Where the left middle leg's drive stands beside the robot's trunk, the flank still needs a cover, 20 a year. Datum: trunk centre at the height of the roll axes; x forward, y left, z up.

The drive is a 90 mm drum along x, axis at y = 140, z = 0, from x = −131 to −63. An 8 mm plate that carries it comes out of the trunk at x = −66 to −58, between z = −47 and 47.

Two rails have their outer faces at y = 73, z = ±52, with M3 threads at x = −125 and −80. The next cover ends at x = −132. The deck's foam seal bears at y = 75.4. The leg's cable, plugged in after the covers are on, comes out between the rails at x = −121, z = 31 and runs to the trunk side of the drum.

The trunk's outer line runs round corner centres (82, −50), (105, −23), (105, 28.5) and (73, 50) at radius 10. The cover must go on with the drive in place. It carries only knocks.

The drum takes up most of the flank, so what remains is a strip above it and a strip below. I join them by a strap on the trunk side of the drum, which makes one piece to handle. It is 10 × 5 mm and lies against the rails at y = 73 to 78, well inside the drum's nearest point at y = 95.

The shape is thin, curved and needed 20 times a year, so it is sintered in black PA12 with 2.5 mm walls.

The strips follow the trunk's outer line and are cut back to radius 46 round the drive, 1 mm clear. A gap of 0.4 mm is left round the carrying plate and at the next cover. With that cover off, this one goes in behind the drum and slides forward. The strap ends up at x = −85 to −75, clear of the leg's cable, but passes the cable's place on the way. So the cable is plugged in after this cover is on, and unplugged before it comes off.

Four bosses reach in to the rails. Their screw heads sit deep, on 3 mm of plastic, so short M3 screws hold it.

CAD program (CadQuery, mm):

```python
"""Collar cover left. Two strips of the flank, over and under the middle roll drive, joined by a strap behind it."""

import cadquery as cq

MIDDLE_Y = 140
CLEAR = {3: 3.4, 4: 4.5}
BARREL_D = 90
DRIVE_END = -68
ROLL_FACE = -63
SEAT_T = 5
BULKHEAD_T = 8
MIDDLE_X = ROLL_FACE + SEAT_T
SEAM = 0.4
CORNER_R, FLANK_Y, COVER_WALL = 10, 115, 2.5
REAR_SECTION = [(82, -50), (105, -23), (105, 28.5), (73, 50)]  # centres of the corners of one side
FRAME_Z = 57
DECK_Y = 75
RAIL_W, RAIL_H, RAIL_Y = 12, 10, 67
RAIL_Z = FRAME_Z - RAIL_H / 2
RAIL_SIDE = RAIL_Y + RAIL_W / 2
COLLAR_X = ROLL_FACE + DRIVE_END - 1  # the rear cover ends behind the middle roll drive, so that it pulls straight off
COVER_X = {"Collar": (-125, -80)}
COVER_SEAT = RAIL_SIDE + 3


def trunk(side, start, end, inset=0):
    """A length of the trunk, from its cross-section in (y, z)."""
    corners = side + [(-y, z) for y, z in side[::-1]]
    return (
        cq.Workplane("YZ", origin=(start, 0, 0))
        .polyline(corners)
        .close()
        .offset2D(CORNER_R - inset)
        .extrude(end - start)
    )


CROSS_Z = FRAME_Z - RAIL_H


def cover_screws(kind):
    """Where a side cover's screws sit, in (z, x)."""
    return [(z, x) for x in COVER_X[kind] for z in (RAIL_Z, -RAIL_Z)]


def side_cover(kind, side, start, end):
    """A length of the left flank, with bosses that reach in to the rails."""
    skin = trunk(side, start, end)
    bosses = (
        cq.Workplane("ZX", origin=(0, RAIL_SIDE, 0))
        .pushPoints(cover_screws(kind))
        .rect(RAIL_H - 0.6, 11)
        .extrude(FLANK_Y - RAIL_SIDE)
        .edges("|Y")
        .fillet(2)
        .intersect(skin)
    )
    return (
        skin.cut(trunk(side, start, end, COVER_WALL))
        .copyWorkplane(cq.Workplane("ZX", origin=(0, DECK_Y + SEAM, 0)))
        .split(keepTop=True)
        .union(bosses)
        .copyWorkplane(cq.Workplane("ZX", origin=(0, FLANK_Y, 0)))
        .pushPoints(cover_screws(kind))
        .cboreHole(CLEAR[3], 6.4, FLANK_Y - COVER_SEAT, 60)
    )


strap = cq.Workplane("XY", origin=(COVER_X["Collar"][1], RAIL_SIDE, 0)).box(
    RAIL_H, 2 * COVER_WALL, 2 * CROSS_Z + 3, centered=(True, False, True)
)
barrel = (
    cq.Workplane("YZ", origin=(MIDDLE_X, MIDDLE_Y, 0))
    .circle(BARREL_D / 2 + 1)
    .extrude(COLLAR_X - MIDDLE_X)
)
bulkhead = cq.Workplane("XY", origin=(MIDDLE_X, FLANK_Y, 0)).box(
    2 * (BULKHEAD_T + SEAM), FLANK_Y, 2 * (CROSS_Z + SEAM)
)

result = (
    side_cover("Collar", REAR_SECTION, COLLAR_X + SEAM, MIDDLE_X)
    .union(strap)
    .cut(barrel)
    .cut(bulkhead)
)
```
